- Seals the lid of a cast connector box on a robot's base. The box holds a circuit board and the backs of sockets.
- The box's window is 70 x 160 mm with corners of 15 mm radius.
- Round it runs a rebate, 86 x 176 mm outside with 10 mm corners and 2.4 mm deep. It is open toward the window.
- A flat steel lid, 4 mm thick, is screwed down until it touches the casting's milled face all round.
- IP65: dust and water jets; some oil mist.
- The lid comes off for service and goes back on the same seal.
- 500 a year.

Since the lid stops on metal, the rebate alone decides the squeeze. A sheet of 3 mm in 2.4 mm of depth is pressed by 0.6 mm, a fifth of its thickness, however hard the screws are tightened.

NBR bears the oil mist. A flat ring needs no mould: a steel-rule die cuts it from sheet in one stroke.

The outside is 85.6 x 175.6 mm, which leaves 0.2 mm to the rebate's wall, so it drops in without buckling. The inside follows the window, so the ring is 7.8 mm wide on its straight sides. Squeezed rubber keeps its volume and must go somewhere. Here it can bulge toward the open window.

The model, in build123d:

```python
"""Lid gasket."""

from build123d import *

def corners(x, y):
    return [(x, y), (-x, y), (-x, -y), (x, -y)]


def outline(points, plane=Plane.XY):
    """A face within points (x, y) or (x, y, corner radius)."""
    face = Face(Wire.make_polygon([p[:2] for p in points]))
    for x, y, radius in (p for p in points if len(p) > 2 and p[2]):
        face = face.fillet_2d(radius, [face.vertices().sort_by_distance((x, y, 0))[0]])
    return plane * (face if face.normal_at().Z > 0 else -face)


def prism(points, plane, height, mode=Mode.ADD):
    extrude(outline(points, plane), height, dir=plane.z_dir, mode=mode)


def oblong(w, h, r=0, x=0, y=0):
    return [(x + u, y + v, r) for u, v in corners(w / 2, h / 2)]


GASKET_T = 3
GASKET_PLAY = 0.2
REBATE_WIDE = 8
REBATE_CORNER = 10
WINDOW_CORNER = 15
LID_WINDOW = (70, 160)


def rebate(window, play=0):
    return oblong(*(size + 2 * (REBATE_WIDE - play) for size in window), REBATE_CORNER)


window = LID_WINDOW

with BuildPart() as ring:
    prism(rebate(window, GASKET_PLAY), Plane.XY, GASKET_T)
    prism(oblong(*window, WINDOW_CORNER), Plane.XY, GASKET_T, Mode.SUBTRACT)

result = ring.part
```
